A small gearmotor drives a conveyor through a toothed belt and must be held above a 1.5 mm stainless deck. Datum: the motor's shaft axis, 55 mm above the deck, and its mounting face, which is upright and looks right. The body fills 34 mm to the left of that face. Four M4 threads lie 29 mm in front of the axis and 13 behind, 14 above and below. The shaft is 8 mm.

The belt runs 12 mm right of the face to a shaft 175 mm further back and 90 higher. It needs 2.5 mm of centre distance either way for tension. The belt pulls with up to 330 N.

A sheet guard screws on from the right with two M4, 53 mm in front of the axis, 20 and 85 mm above the deck. Headroom is 100 mm. Wet cleaning; 100 a year.

An angle is enough: a foot on the deck and an upright against the motor's face. I make it from 3 mm stainless 304, laser-cut and bent once, so it can be welded to the deck and washed.

The 40 mm foot turns left, under the motor, and leaves the belt's side free. The upright is 84 mm wide and 99 mm high, just under the headroom.

For tension the motor slides front to back. Its four screw slots allow 3 mm either way, and the shaft's slot 4 mm. The belt runs at a slant, so that changes the centre distance by 3 x 175 / 197 = 2.7 mm.

The belt pulls 10.5 mm outside the middle of the sheet: 330 x 10.5 = 3.5 N m. If all of it bends the 63 mm left across the screw slots, that is 37 MPa.

The guard's two M4 threads are tapped straight into the upright's front edge strip.

The part in build123d (millimetres):

```python
"""Feeder motor bracket. x points right, y to the rear and z up, from the middle of the conveyor's front roller.

The motor's face is at x = 68, its shaft's axis at y = 245, z = -90, and the deck's top at z = -145.
"""

from build123d import *

CLEAR = {2.5: 2.9, 3: 3.4, 4: 4.5, 5: 5.5, 6: 6.6, 8: 9, 10: 11}  # ISO 273 medium
SHEET, PLATE = 1.5, 3
UP = Rot(0, 0, 0)
RIGHT = Rot(0, 90, 0)


def spots(facing, *points):
    return [Pos(*p) * facing for p in points]


def within(frames, places):
    """Each of the places in each of the frames."""
    return [f * p for f in (frames if isinstance(frames, list) else [frames]) for p in (places if isinstance(places, list) else [places])]


def sunk(places, depth):
    return within(places, Pos(0, 0, -depth))


DECK = 870
WORM_HOLES = spots(UP, *[(x, y, 0) for x in (-13, 29) for y in (-14, 14)])
FEEDER = Pos(615, 795, 1015)
FEEDER_MOTOR = Pos(68, 245, -90) * RIGHT * Rot(0, 0, -90)
BELT_GUARD_Y = (185, 203, 400)
BELT_GUARD_Z = (-144, -46)
BELT_GUARD_SCREWS = spots(RIGHT, *[(FEEDER_MOTOR.position.X + PLATE + SHEET, BELT_GUARD_Y[0] + 7, z) for z in (-125, -60)])


def boss(d, z0, z1, places=(UP,), mode=Mode.ADD):
    if places:
        with Locations(*within(list(places), Pos(0, 0, (z0 + z1) / 2))):
            Cylinder(d / 2, abs(z1 - z0), mode=mode)


def drill(places, d, depth, above=0):
    boss(d, -depth, above, places, Mode.SUBTRACT)


def outline(plane, points):
    """A polygon; a third number rounds that corner, or chamfers it if negative."""
    area = sum(a[0] * b[1] - a[1] * b[0] for a, b in zip(points, [*points[1:], points[0]]))
    with BuildSketch() as sketch:
        Polygon(*[p[:2] for p in (points if area > 0 else points[::-1])], align=None)
        for x, y, size in (p for p in points if len(p) > 2 and p[2]):
            corner = sketch.vertices().sort_by_distance((x, y, 0))[0]
            fillet(corner, size) if size > 0 else chamfer(corner, -size)
    return plane * sketch.sketch


def prism(axis, start, end, points, mode=Mode.ADD):
    """An outline drawn out along an axis: (y, z) along X, (x, z) along Y, (x, y) along Z."""
    plane, way = {"X": (Plane.YZ.offset(start), (1, 0, 0)), "Y": (Plane.XZ.offset(-start), (0, 1, 0)), "Z": (Plane.XY.offset(start), (0, 0, 1))}[axis]
    extrude(outline(plane, points), end - start, dir=way, mode=mode)


def folded(points, t, r=None):
    """The section of a folded sheet: points follow one face, the metal lies on their left, r is the inner radius."""
    r, ways = r or t, [(Vector(b) - Vector(a)).normalized() for a, b in zip(points, points[1:])]
    near, far = [], []
    for k, point in enumerate(points):
        a, b = ways[max(k - 1, 0)], ways[min(k, len(ways) - 1)]
        shift, turn = Vector(-a.Y - b.Y, a.X + b.X) * (t / (1 + a.dot(b))), a.cross(b).Z
        outer, inner = (0, 0) if abs(turn) < 1e-6 else (r + t, r) if turn > 0 else (r, r + t)
        near.append((*point, outer))
        far.append((point[0] + shift.X, point[1] + shift.Y, inner))
    return near + far[::-1]


def slots(plane, centres, length, width, depth, angle=0):
    with BuildSketch() as sketch:
        with Locations(*centres):
            SlotOverall(length, width, rotation=angle)
    extrude(plane * sketch.sketch, depth, both=True, mode=Mode.SUBTRACT)


def motor_slots(place, angle):
    """The motor slides 3 mm either way, to tension its belt."""
    slots(Plane(place), [(0, 0)], 16, 10, 2 * PLATE, angle)
    slots(Plane(place), [tuple(hole.position)[:2] for hole in WORM_HOLES], CLEAR[4] + 6, CLEAR[4], 2 * PLATE, angle)


x, (_, y, _), deck = FEEDER_MOTOR.position.X + PLATE, FEEDER_MOTOR.position, DECK - FEEDER.position.Z
with BuildPart() as p:
    prism("Y", BELT_GUARD_Y[0], y + 24, folded([(x - 40, deck), (x, deck), (x, BELT_GUARD_Z[1])], PLATE))
    motor_slots(FEEDER_MOTOR, 0)
    drill(sunk(BELT_GUARD_SCREWS, SHEET), 4, PLATE)

result = p.part
```
